- Closes a clean-out opening in the steel deck under a welding table. Spatter, grit and dropped screws collect on it.
- It is taken off from the cabinet below, by someone reaching up with one tool.
- Datum: the centre of the opening, on the deck's underside.
- Opening: 300 x 230 mm, corner radius 10 mm, in 4 mm steel.
- The deck has four M6 threads, at ±162 mm along the 300 mm side and ±91 mm across.
- Load: a few kilograms of debris; hot spatter from above must not reach the electrical equipment below.
- 100 a year.

The cover is a flat sheet that laps the opening by 24 mm all round, 348 x 278 mm. Spatter would have to travel sideways through that lap to get past it. Steel stands hot droplets, which a plastic cover wouldn't.

The deck's threads are 12 mm outside the opening's short edges. With the 24 mm lap they lie in the middle of the rim, which leaves 8.7 mm of metal outside each 6.6 mm hole. The oversize holes let the cover be offered up by hand and the screws found one after another.

At 2 mm thick it weighs 1.5 kg, and about 4.5 kg with 3 kg of debris on it. One hand can still hold that overhead while the other turns the screws, but the sheet has no rim, and debris slides off as soon as it tips. So safety glasses are put on and the equipment below is covered before the first screw is loosened. The cover is laser cut from DC01 with 10 mm corners and powder coated. It has no bends, since a few kilograms of debris don't need them.

The part in FreeCAD (millimetres):

```python
"""Hatch cover. Is taken off from the cabinet, to clear out what falls through the plate.

z = 0 is the cover's lower face, 2 mm below the deck's underside; z points up.
"""

import FreeCAD as App
import Part
from FreeCAD import Vector

THIN = 2
CLEAR = {2: 2.4, 3: 3.4, 4: 4.5, 5: 5.5, 6: 6.6, 8: 9, 16: 17}
HATCH, HATCH_LAP = (300, 230), 24


def pair(pitch, middle=0):
    return (middle - pitch / 2, middle + pitch / 2)


HATCH_SCREWS = [(x, y) for x in pair(HATCH[0] + HATCH_LAP) for y in pair(HATCH[1] - 2 * HATCH_LAP)]

length, width = HATCH[0] + 2 * HATCH_LAP, HATCH[1] + 2 * HATCH_LAP
cover = Part.makeBox(length, width, THIN, Vector(-length / 2, -width / 2, 0))
corners = [e for e in cover.Edges if abs(e.Length - THIN) < 1e-6]
cover = cover.makeFillet(10, corners)
cover = cover.cut([Part.makeCylinder(CLEAR[6] / 2, THIN + 2, Vector(x, y, -1)) for x, y in HATCH_SCREWS])

result = cover
Part.show(result)
```
